Where a robot's arm tube plugs into a joint housing, a 0.6 mm gap stays open between the housing's collar and the tube's shoulder, and coffee must not creep through it to the sensors inside. The collar's flat end runs from 101 to 112 mm diameter. The tube's spigot, just under 100 mm across, passes through the middle.

Metal faces further in set the gap, and radial screws can pull the tube in with only a light force. The joint never turns. A loose trim band round the collar hides the screws, but it ends level with the collar's flat end and leaves the gap open to splashes. The seal must stay put on the collar while the tube is fitted, which may be from any side. Annual need: 800.

The gap is set by metal faces further in, so the seal has to fill it without holding those faces apart. Closed-cell foam 0.9 mm thick does that: it is squeezed by a third to 0.6 mm and pushes back only weakly.

The ring covers the collar's whole flat end, 101 to 112 mm, which gives water 5.5 mm of foam to cross. The bore leaves about 0.5 mm all round the spigot, so the tube doesn't drag the ring in with it.

One face is self-adhesive. The ring is stuck to the collar beforehand and can't drop out when the tube comes from below. It is cut from sheet on a steel-rule die.

The model, in build123d:

```python
"""Large collar gasket. Closed-cell foam, squeezed by a third between a collar and the shoulder of an arm tube"""

import math
from typing import NamedTuple
from build123d import *

SLIP = 0.03
TIGHT = 0.01  # on the diameter of a k5 bearing seat or gear pilot, or of an m6 pin; off the bore that a bearing is pressed into
LEAD = 0.5  # lead-in chamfer
CLIP_GROOVE = 1.25
CLIP_LAND = 1.5


def polar(r, angle, centre=(0, 0)):
    return centre[0] + r * math.cos(math.radians(angle)), centre[1] + r * math.sin(math.radians(angle))


class Plug(NamedTuple):
    """The sizes of a socket with its plug in. It lies flat on its board, and the wires leave along x."""
    piece: str
    long: float
    wide: float
    high: float
    rows: int  # of three pins
    pitch: float
    hole: float


CONTROL_PLUG = Plug("Control socket", 12, 7, 5, 2, 2, 0.8)


class Large:
    """Base, shoulder and elbow."""
    name, gear_size = "Large", 25
    rim_r, band_w, socket_d, throat_d, clock_r = 58, 13, 100, 84, 46.5
    radial_n, radial_m, radial_l = 12, 4, 12
    sensor_hub_d, sensor_rim_d, spoke_w, slit_w, slit_l, window_r = 56, 82, 13, 4, 9, 3.5
    hub_n, hub_m, hub_l, hub_pcd, hub_start, dowel_angle, pilot_d = 8, 5, 16, 44, 22.5, 0, 22
    flange_d, flange_t, seal_d, seal_w = 90, 10, 112, 8
    gear_d, race_d, spline_d, cup_d, spline_t, race_t, brim_t = 110, 88, 85, 62, 10, 22, 3
    gear_n, gear_m, gear_pcd, gear_l, out_n, out_pcd, out_l = 12, 4, 102, 40, 16, 77, 25
    motor_d, nose_d, ledge_t, room_d, mouth_d = 92, 44, 11, 111, 113
    stator_d, stator_bore, stack, rotor_bore = 76, 46, 26, 30
    bearing, bearing_bore, bearing_d, bearing_w, inner_ring_d, web_d, shield_t = "6805", 25, 37, 7, 28.8, 30.5, 8
    lip_d, lip_w, tip_d, tip_seal_d, tip_seal_w = 32, 4, 22, 28, 4
    shaft_bore, cam_seat, brake_seat, ring_seat, flat = 19, 24, 24, 22, 0.8
    tube_d, tube_wall, tube_seat, tube_bearing, tube_bearing_d, tang_angle = 18, 1.5, 17, "6703", 23, 45
    brake_d, brake_t, brake_pcd, brake_start, brake_l = 70, 18, 63, 0, 25
    ring_d, motor_ring_d, carrier_bore = 44, 60, 74
    pillars = ((17, 24), (-22, 32), (-22, -32), (17, -24))
    board_d, board_flat, board_hole, cap_post, lead_y, lead_way = 88, 41, 18, 6, 42, 18
    core_d, motor_lead_d, lane, leg_l, heat_pad, heat_pad_y = 2.6, 2.2, 2.5, 40, (22, 26), 24
    power_plug = Plug("Power socket", 17, 12.5, 5.5, 1, 4, 2.2)
    plugs = {"power tube": (0, -37, 90), "power branch": (26, 0, 0), "motor": (0, 21, 90), "control tube": (-29, 2, 0), "control branch": (29, -12, 0),
             "brake": (15, 34, 66), "encoder": (-19, -15, 0), "torque": (15, 11, 36), "extra": (-14, 13, 135), "thermistor": (-14, 37, 90),
             "power wrist": (-14, -27, 65)}  # x, y, heading
    motor = "frameless servo motor 76 x 26, 48 V 630 W, 2.0 Nm at 12 A, 3.0 Nm at 18 A, thermistor in the winding"
    gear_rating = "140 Nm mean, 204 Nm repeated, 369 Nm momentary"
    brake = "spring-applied brake 70 x 18, 48 V 9 W, 2 Nm"
    grams = {"stator": 470, "rotor": 130, "wave generator": 130, "flexspline": 120, "circular spline": 185,
             "output bearing inner": 405, "output bearing outer": 475, "brake": 370, "brake disc": 30, "motor": 32, "output": 17, "seal": 48}


class Small:
    """The three wrist axes."""
    name, gear_size = "Small", 17
    rim_r, band_w, socket_d, throat_d, clock_r = 43, 10, 72, 58, 33
    radial_n, radial_m, radial_l = 8, 3, 10
    sensor_hub_d, sensor_rim_d, spoke_w, slit_w, slit_l, window_r = 41, 59, 8, 2.5, 6.5, 2.5
    hub_n, hub_m, hub_l, hub_pcd, hub_start, dowel_angle, pilot_d = 6, 4, 12, 31, 0, 30, 16
    flange_d, flange_t, seal_d, seal_w = 65, 8, 82, 7
    gear_d, race_d, spline_d, cup_d, spline_t, race_t, brim_t = 80, 63, 60, 43, 6.5, 17.5, 2.5
    gear_n, gear_m, gear_pcd, gear_l, out_n, out_pcd, out_l = 12, 3, 74, 30, 16, 54, 16
    motor_d, nose_d, ledge_t, room_d, mouth_d = 65, 33, 9, 80, 82
    stator_d, stator_bore, stack, rotor_bore = 50, 32, 14, 24
    bearing, bearing_bore, bearing_d, bearing_w, inner_ring_d, web_d, shield_t = "6704", 20, 27, 4, 22.8, 24.5, 7
    lip_d, lip_w, tip_d, tip_seal_d, tip_seal_w = 26, 4, 17, 23, 3
    shaft_bore, cam_seat, brake_seat, ring_seat, flat = 14, 19, 19, 17, 0.6
    tube_d, tube_wall, tube_seat, tube_bearing, tube_bearing_d, tang_angle = 13, 1.5, 12, "6701", 18, 160
    brake_d, brake_t, brake_pcd, brake_start, brake_l = 50, 14, 42, 60, 20
    ring_d, motor_ring_d, carrier_bore = 30, 46, 51
    pillars = ((14, 18), (-21, 26), (-21, -26), (14, -18))
    board_d, board_flat, board_hole, cap_post, lead_y, lead_way = 67, 28, 13, 10, 31, 14
    core_d, motor_lead_d, lane, leg_l, heat_pad, heat_pad_y = 1.8, 1.5, 1.8, 35, (15, 19), 18
    power_plug = Plug("Small power socket", 13, 8.2, 4, 1, 2.7, 1.3)
    plugs = {"power tube": (0, -28, 90), "power branch": (18.5, 0, 0), "motor": (0, 16, 90), "control tube": (-28, 1.5, 0), "control branch": (15.5, -9.5, 0),
             "brake": (14.5, 26, 60), "encoder": (-14, -11, 0), "torque": (13, 9.5, 90), "extra": (-14, 13, 135), "thermistor": (-12, 28, 90)}
    motor = "frameless servo motor 50 x 14, 48 V 170 W, 0.44 Nm at 4 A, 0.88 Nm at 8 A, thermistor in the winding"
    gear_rating = "51 Nm mean, 70 Nm repeated, 143 Nm momentary"
    brake = "spring-applied brake 50 x 14, 48 V 5 W, 0.5 Nm"
    grams = {"stator": 145, "rotor": 36, "wave generator": 46, "flexspline": 50, "circular spline": 65,
             "output bearing inner": 194, "output bearing outer": 240, "brake": 140, "brake disc": 12, "motor": 21, "output": 8, "seal": 27}


MOTOR_FLANGE_T = 5
WINDING = 4.5
SHIELD_PILOT = 1.5
WEB_T = 2.5
SHIELD_ANGLES = (60, 120, 240, 300)
CARRIER_T = 5
CARRIER_RELIEF = 1
LEG_ANGLES = (30, 150, 210, 330)
BOARD_T = 1.6
BOARD_LIFT = 3
RING_T = 5
RING_GAP = 1.5
RING_PLAY = 1
SIGNAL_D = 1.6
for m in (Large, Small):  # where each part begins along the axis
    m.sensor_z = -m.band_w
    m.radial_z = m.band_w / 2  # above the socket's floor
    m.tip_z = m.flange_t - m.tip_seal_w - 2
    m.cam_z = m.flange_t + 1
    m.race_z = m.flange_t + m.spline_t
    m.brim_z = m.race_z + m.race_t
    m.motor_z = m.brim_z + m.brim_t
    m.ledge_z = m.motor_z + MOTOR_FLANGE_T
    m.wall_z = m.ledge_z + 1
    m.front_z = m.wall_z - CLIP_LAND - CLIP_GROOVE - m.bearing_w
    m.nose_z = m.front_z - WEB_T - m.lip_w - LEAD
    m.stack_z = m.wall_z + WINDING + 1.5
    m.rear_z = m.stack_z + m.stack + WINDING + 1
    m.shield_z = m.rear_z + SHIELD_PILOT
    m.brake_z = m.shield_z + m.shield_t
    m.carrier_z = m.brake_z - SHIELD_PILOT
    m.hub_z = m.brake_z + m.brake_t + 0.5
    m.shaft_end = m.hub_z + RING_T
    m.ring_z = m.shaft_end + RING_PLAY
    m.encoder_z = m.ring_z + RING_T + RING_GAP
    m.deck_z = m.encoder_z + BOARD_T + CARRIER_RELIEF
    m.tube_end = m.deck_z + CARRIER_T
    m.board_z = m.tube_end + BOARD_LIFT
    m.boss_z = m.board_z + BOARD_T + m.cap_post
    m.spline_seat = m.spline_d + TIGHT + SLIP  # the output flange slips onto the bought spline, so no press bears on the rollers
    m.ledge_d, m.shield_r, m.lead_r = m.motor_d + 1, (m.stator_d + m.motor_d) / 4, m.stator_d / 2 + 2
    m.shield_screws, m.legs, m.ears = ([polar(m.shield_r, a) for a in angles] for angles in (SHIELD_ANGLES, LEG_ANGLES, (0, 180)))
    m.flat_plugs = {name: CONTROL_PLUG if name.startswith("control") else m.power_plug for name in m.plugs if name.startswith(("control", "power", "motor"))}
    m.torque_lanes = [polar(side * (SIGNAL_D + 0.2) / 2, 135, (m.lane, m.lane)) for side in (1, -1)]
Large.flat_plugs["power wrist"] = Small.power_plug  # the wrist's thin lead fits this fused socket only
COLLAR_GASKET_T = 0.9
BAND_T = 2


def chamfered(profile):
    """Corners (r, z) of a half section; a third number breaks that corner."""
    points = []
    for before, corner, after in zip(profile[-1:] + profile[:-1], profile, profile[1:] + profile[:1]):
        if len(corner) == 2:
            points.append(corner)
            continue
        for other in (before, after):
            share = corner[2] / math.dist(corner[:2], other[:2])
            points.append(tuple(c + (o - c) * share for c, o in zip(corner[:2], other)))
    return points


def half_section(profile):
    with BuildSketch(Plane.XZ) as section:
        with BuildLine():
            Polyline(*chamfered(profile), close=True)
        make_face()
    return section.sketch


def ring_section(bore, d, z0, z1):
    return half_section([(bore / 2, z0), (d / 2, z0), (d / 2, z1), (bore / 2, z1)])


m = Large
bore = m.socket_d + 2 * LEAD
d = 2 * (m.rim_r - BAND_T)
length = COLLAR_GASKET_T

with BuildPart() as ring:
    revolve(ring_section(bore, d, 0, length))

result = ring.part
```
